- Ties everything inside the right chain loop of a magnetic hull crawler to the hull.
- Datum, mm: x from the vehicle's middle, y above the steel, z outward from the chain's middle.
- Hull wall z −12.5: M4 threads (−42.5, 51), (46.5, 51); 3 mm dowels (−48.5, 60), (52.5, 60).
- Sprocket: centre (−93, 50), tip radius 36.8, 2.8 thick.
- Chain in front: its pins run round a toe bend, centre (61.5, 20), radius 14, and straight up to the idler, centre about (111, 72), radius 12.3. Its plates reach 3 mm inside the pins' line.
- Magnet 100 x 25 x 10: centre x 2, y 12 to 37, potted between steel poles that pull it in hard. Pole screws M3, y 41.3: x −26, 22 outside; −18, 30 inside.
- Slide shoes beside the magnet's plane: M3 bolts (−68.8, 15.5), (−54.5, 15.5), (61.5, 15.5); dowel (68, 23); screws (69.4, 30), (77.4, 30).
- Covers: side z 9; rear z 11, M3 at (−66.7, 34), (−66.7, 43).
- Chain guides, M3: y 12, x −62, 56.5; y 69, z −7, x −40.5, 44.5.
- Load 230 N sideways, sea water, 20 a year.

The frame touches both poles, so it must not be magnetic: steel would short the magnet. I mill it from 6061 and hard anodise it against the sea.

A blade 10.2 mm thick spaces the poles, which leaves 0.1 mm of potting on each face of the magnet. Its notch is 100.2 mm long, with round reliefs in the upper corners, so that a square block fits. Because the poles snatch at the magnet, two M4 threads above the notch take jacking screws that let it in slowly. They are reached through holes in the top.

Around the blade, a body 112 mm long reaches from the hull to the side cover, with a window to save weight. It is cut to a 39 mm radius round the sprocket, 2.2 mm clear of the teeth. A tongue passes outside the sprocket's disc to carry the rear cover.

One dowel enters a round hole and the other a slot, so the long pair can't bind.

The part in build123d (millimetres):

```python
"""Right track frame. A body against the hull, and a blade between the poles and the shoes, with a notch for the magnet."""

import math
from build123d import *

PITCH = {2: 0.4, 2.5: 0.45, 3: 0.5, 4: 0.7, 5: 0.8, 6: 1, 8: 1, 12: 1.5, 34: 1}
CLEAR = {2: 2.4, 2.5: 2.9, 3: 3.4, 4: 4.5, 6: 6.4}
LEAD_IN = 0.3
DOWEL, DOWEL_SLIP = 3, 3.03  # the hole that holds a dowel, and the one that slips over it
DOWEL_SLOT = (4.5, 5.5)  # length and depth: the second dowel of a long pair only stops the piece turning
CUTTER_R = 3.3  # inside corners that a 6 mm end mill leaves
HULL_W = 151
TRACK_Y = 88
HULL_SIDE = HULL_W / 2 - TRACK_Y
TRACK_HALF = 11
CHAIN_P = 6.35
LINKS = 92
TAB_H = 4.75
TREAD_T = 1.25
RUN_Z = TAB_H + TREAD_T
AXLE = (-93, 50)
SPROCKET_N = 35
IDLER_N = 12
SPROCKET_R, IDLER_R = (CHAIN_P / 2 / math.sin(math.pi / n) for n in (SPROCKET_N, IDLER_N))
HEEL_X, HEEL_R, TOE_X, TOE_R = -90, 18, 61.5, 14  # the chain's bends at both ends of the flat run
IDLER_NEAR, TENSION_ANGLE = (109, 71.3), 20
MID_X = 2
MAGNET_L, MAGNET_H, MAGNET_W, MAGNET_Z, POTTING = 100, 25, 10, 12, 0.1
MAGNET_TOP = MAGNET_Z + MAGNET_H
POLE_IN = MAGNET_W / 2 + POTTING
POLE_EARS = (-28, 20)
EAR_Z = 41.3
JACK_X = 32.5  # threads for two jacking screws that let the magnet in slowly
RAIL_SCREWS = (-62, 56.5)
HEEL_BOLT, TOE_BOLT, TOE_PIN = (-54.5, 15.5), (61.5, 15.5), (68, 23)
FRAME_L, FRAME_Z, FRAME_TOP, FRAME_R, FRAME_OUT = 112, 22, 69, 5, 9
SPROCKET_ROOM = MID_X - FRAME_L / 2 - AXLE[0]
FRAME_SCREWS = [(MID_X + 44.5 * i, 51) for i in (-1, 1)]
FRAME_PINS = [(MID_X + 50.5 * i, 60) for i in (-1, 1)]
FRAME_WINDOW, FRAME_BOSS_Z, FRAME_LEG_X = (76, 45.5, 66.5), 41.5, -49.5  # length, from and to
HORN_TAIL_X, HORN_Z, HORN_INSET = -76, 34, 3.5
TONGUE, TONGUE_BLEND = (-71, 47), 4.3  # tip and top
TOP_RAIL_SCREW = (42.5, -7)
REAR_PLATE_SCREWS = ((-66.7, 43), (-66.7, 34))
REAR_PLATE_BOLT = (-68.8, 15.5)
FRONT_PLATE_SCREWS = ((69.4, 30), (77.4, 30))


def turned(outside, inside=None):
    """A round piece about z from (diameter, z) corners of its outside and of its bore, both with z rising."""
    inside = inside or [(0, outside[0][1]), (0, outside[-1][1])]
    with BuildPart() as piece:
        with BuildSketch(Plane.XZ):
            Polygon(*[(d / 2, z) for d, z in [*outside, *inside[::-1]]], align=None)
        revolve(axis=Axis.Z)
    return piece.part


def bored(*steps, lead=0.0, point=False):
    """A hole down from z = 0 in (diameter, depth) steps, with a chamfered mouth and a drill's point if asked."""
    first = steps[0][0]
    corners = [(first + 2 * lead, 0), (first, -lead)] if lead else [(first, 0)]
    for k, (d, depth) in enumerate(steps):
        corners += [(d, -steps[k - 1][1])] * (k > 0) + [(d, -depth)]
    d, z = corners[-1]
    return turned(corners[::-1], [(0, z - 0.3 * d * point), (0, 0)])


def tap_depths(d, grip):
    """How deep a blind hole is tapped and drilled for a screw that goes grip deep."""
    return round(grip + 1.6 * PITCH[d], 1), round(grip + 3.3 * PITCH[d], 1)


def tapped(d, grip):
    return bored(*zip((d, d - PITCH[d]), tap_depths(d, grip)), point=True)


def pinned(d, depth):
    """A blind reamed hole for a dowel."""
    return bored((d, depth + 0.3), (round(d - 0.2, 1), depth + 1), lead=LEAD_IN, point=True)


def slotted(turn=0):
    """A blind slot that slips over a dowel, turned so many degrees from its face's x."""
    with BuildPart() as slot:
        with BuildSketch():
            SlotOverall(DOWEL_SLOT[0], DOWEL_SLIP, rotation=turn)
        extrude(amount=-DOWEL_SLOT[1])
    return slot.part


def cut(plane, spots, cutter):
    """Takes the cutter out of the piece being built, at each spot of a face."""
    with Locations(*[plane.location * Pos(*spot) for spot in spots]):
        add(cutter, mode=Mode.SUBTRACT)


def facing(way, at=0.0):
    """The face at a coordinate that looks along "+x", "-x", ...; its own x is the first of the other two axes."""
    normal = Vector(*[(way[1] == c) * (1 if way[0] == "+" else -1) for c in "xyz"])
    return Plane(Vector(*[at * (way[1] == c) for c in "xyz"]), (0, 1, 0) if way[1] == "x" else (1, 0, 0), normal)


def holes(way, at, spots, cutter):
    """Holes in that face, with spots given in the piece's own other two coordinates."""
    flip = -1 if way in ("-x", "+y", "-z") else 1
    cut(facing(way, at), [(a, flip * b) for a, b in spots], cutter)


def polar(r, angles, centre=(0, 0)):
    return [(centre[0] + r * math.cos(math.radians(a)), centre[1] + r * math.sin(math.radians(a))) for a in angles]


def corner(sketch, spot):
    return sketch.vertices().sort_by_distance(spot)[0]


def bends(idler):
    return [(Vector(*AXLE), SPROCKET_R), (idler, IDLER_R), (Vector(TOE_X, RUN_Z + TOE_R), TOE_R), (Vector(HEEL_X, RUN_Z + HEEL_R), HEEL_R)]


def normals(wheels):
    """Outward direction, in degrees, of each straight run from one bend to the next."""
    runs = [(b - a, ra - rb) for (a, ra), (b, rb) in zip(wheels, wheels[1:] + wheels[:1])]
    return [math.degrees(math.atan2(run.Y, run.X) + math.acos(less / run.length)) for run, less in runs]


def pins_round(idler):
    """The pins, a pitch apart from a roller's seat near the top of the sprocket, and one more."""
    wheels = bends(idler)
    out, way = normals(wheels), []
    for k, (centre, r) in enumerate(wheels * 2):
        start = out[k % 4 - 1] if k else 90 + 360 / SPROCKET_N
        sweep_angle = (start - out[k % 4]) % 360
        way += polar(r, [start - sweep_angle * i / 200 for i in range(201)], (centre.X, centre.Y))
    pins, k = [way[0]], 0
    while len(pins) <= LINKS:
        while math.dist(way[k + 1], pins[-1]) < CHAIN_P:
            k += 1
        (ax, ay), (bx, by), (px, py) = way[k], way[k + 1], pins[-1]
        run = math.dist(way[k], way[k + 1])
        ux, uy = (bx - ax) / run, (by - ay) / run
        along, aside = (px - ax) * ux + (py - ay) * uy, (py - ay) * ux - (px - ax) * uy
        along += math.sqrt(CHAIN_P ** 2 - aside ** 2)
        pins.append((ax + ux * along, ay + uy * along))
    return pins


def tensioned():
    """Where the tensioner holds the idler when the chain is just taut."""
    near, far = -6.0, 6.0
    for _ in range(24):
        idler = Vector(*polar((near + far) / 2, [TENSION_ANGLE], IDLER_NEAR)[0])
        pins = pins_round(idler)
        near, far = ((near + far) / 2, far) if pins[-1][0] > pins[0][0] else (near, (near + far) / 2)
    return idler, [Vector(*p) for p in pins[:-1]]


IDLER, PINS = tensioned()
_, RAMP, _, HEEL_RAMP = normals(bends(IDLER))


def on_ramp(inset, z, heel=False):
    """The point at a height on a line that runs inset inside the pins of the front ramp, or of the one behind the heel."""
    x, r, way = (HEEL_X, HEEL_R, HEEL_RAMP) if heel else (TOE_X, TOE_R, RAMP)
    (x0, z0), = polar(r - inset, [way], (x, RUN_Z + r))
    return x0 - (z - z0) * math.tan(math.radians(way)), z


def pole_screws(hand):
    """hand: 1 for the pole that faces right, -1 for the other."""
    return [(MID_X + hand * x, EAR_Z) for x in POLE_EARS]


back, front, notch = MID_X - FRAME_L / 2, MID_X + FRAME_L / 2, MAGNET_L / 2 + POTTING
(window, sill, lintel), (tip, top) = FRAME_WINDOW, TONGUE
chin, nose = on_ramp(HORN_INSET, MAGNET_Z), on_ramp(HORN_INSET, HORN_Z)
with BuildPart() as frame:
    with BuildSketch(Plane.XY.offset(-POLE_IN)) as blade:
        Polygon((HORN_TAIL_X, MAGNET_Z), chin, nose, (front, HORN_Z), (front, FRAME_BOSS_Z + 1), (HORN_TAIL_X, FRAME_BOSS_Z + 1), align=None)
        fillet(corner(blade, (front, HORN_Z)), FRAME_BOSS_Z - HORN_Z)
        fillet([corner(blade, chin), corner(blade, nose)], 2)
        with Locations((MID_X, FRAME_BOSS_Z)):
            Rectangle(FRAME_L - 2 * FRAME_R, lintel - FRAME_BOSS_Z, align=(Align.CENTER, Align.MIN))
        with Locations(AXLE):
            Circle(SPROCKET_ROOM, mode=Mode.SUBTRACT)
        with Locations((MID_X, MAGNET_TOP + POTTING)):
            Rectangle(2 * notch, 2 * MAGNET_H, align=(Align.CENTER, Align.MAX), mode=Mode.SUBTRACT)
            with GridLocations(2 * (notch - CUTTER_R), 0, 2, 1):
                Circle(CUTTER_R, mode=Mode.SUBTRACT)
        chamfer([corner(blade, (MID_X + notch * i, MAGNET_Z)) for i in (-1, 1)], 1)
        with Locations((MID_X, (sill + lintel) / 2)):
            RectangleRounded(window, lintel - sill, CUTTER_R, mode=Mode.SUBTRACT)
    extrude(amount=2 * POLE_IN)
    with BuildSketch(Plane.XY.offset(HULL_SIDE)) as body:
        Polygon((tip, FRAME_Z), (FRAME_LEG_X, FRAME_Z), (FRAME_LEG_X, FRAME_BOSS_Z), (front, FRAME_BOSS_Z), (front, FRAME_TOP), (back, FRAME_TOP), (back, AXLE[1]), (tip, AXLE[1]), align=None)
        fillet(body.vertices().group_by(Axis.Y)[-1], FRAME_R)
        fillet(corner(body, (FRAME_LEG_X, FRAME_BOSS_Z)), CUTTER_R)
        with Locations(AXLE):
            Circle(SPROCKET_ROOM, mode=Mode.SUBTRACT)
        with Locations((MID_X, (FRAME_Z + lintel) / 2)):
            RectangleRounded(window, lintel - FRAME_Z, CUTTER_R, mode=Mode.SUBTRACT)
    extrude(amount=FRAME_OUT - HULL_SIDE)
    with BuildSketch(Plane.XY.offset(POLE_IN)) as tongue:
        blend = (back - TONGUE_BLEND, top + TONGUE_BLEND)
        Polygon((tip, FRAME_Z), (back, FRAME_Z), (back, blend[1]), blend, (blend[0], top), (tip, top), align=None)
        with Locations(blend):
            Circle(TONGUE_BLEND, mode=Mode.SUBTRACT)
        fillet(tongue.vertices().group_by(Axis.X)[0], 3)
    extrude(amount=FRAME_OUT - POLE_IN)
    with BuildSketch(Plane.XY.offset(FRAME_OUT)):
        with Locations((tip, FRAME_Z)):
            RectangleRounded(back - 1 - tip, top - FRAME_Z, 3, align=Align.MIN)
    extrude(amount=TRACK_HALF - FRAME_OUT)
    holes("+z", FRAME_OUT, FRAME_SCREWS, bored((CLEAR[4], FRAME_OUT - HULL_SIDE)))
    holes("+z", TRACK_HALF, REAR_PLATE_SCREWS, bored((3, TRACK_HALF - POLE_IN)))
    holes("+z", POLE_IN, [*FRONT_PLATE_SCREWS, *pole_screws(1), *pole_screws(-1)], bored((3, 2 * POLE_IN)))
    holes("+z", POLE_IN, [HEEL_BOLT, REAR_PLATE_BOLT, TOE_BOLT], bored((CLEAR[3], 2 * POLE_IN)))
    holes("+z", POLE_IN, [TOE_PIN], bored((DOWEL, 2 * POLE_IN), lead=LEAD_IN))
    holes("-z", HULL_SIDE, FRAME_PINS[:1], pinned(DOWEL_SLIP, 5.2))
    holes("-z", HULL_SIDE, FRAME_PINS[1:], slotted())
    holes("+y", FRAME_TOP, [(MID_X + JACK_X * i, 0) for i in (-1, 1)], bored((CLEAR[4], FRAME_TOP - sill), (4, FRAME_TOP - MAGNET_TOP)))
    holes("+y", FRAME_TOP, [(MID_X + TOP_RAIL_SCREW[0] * i, TOP_RAIL_SCREW[1]) for i in (-1, 1)], tapped(3, 6))
    holes("-y", MAGNET_Z, [(x, 0) for x in RAIL_SCREWS], tapped(3, 5.5))

result = frame.part
```
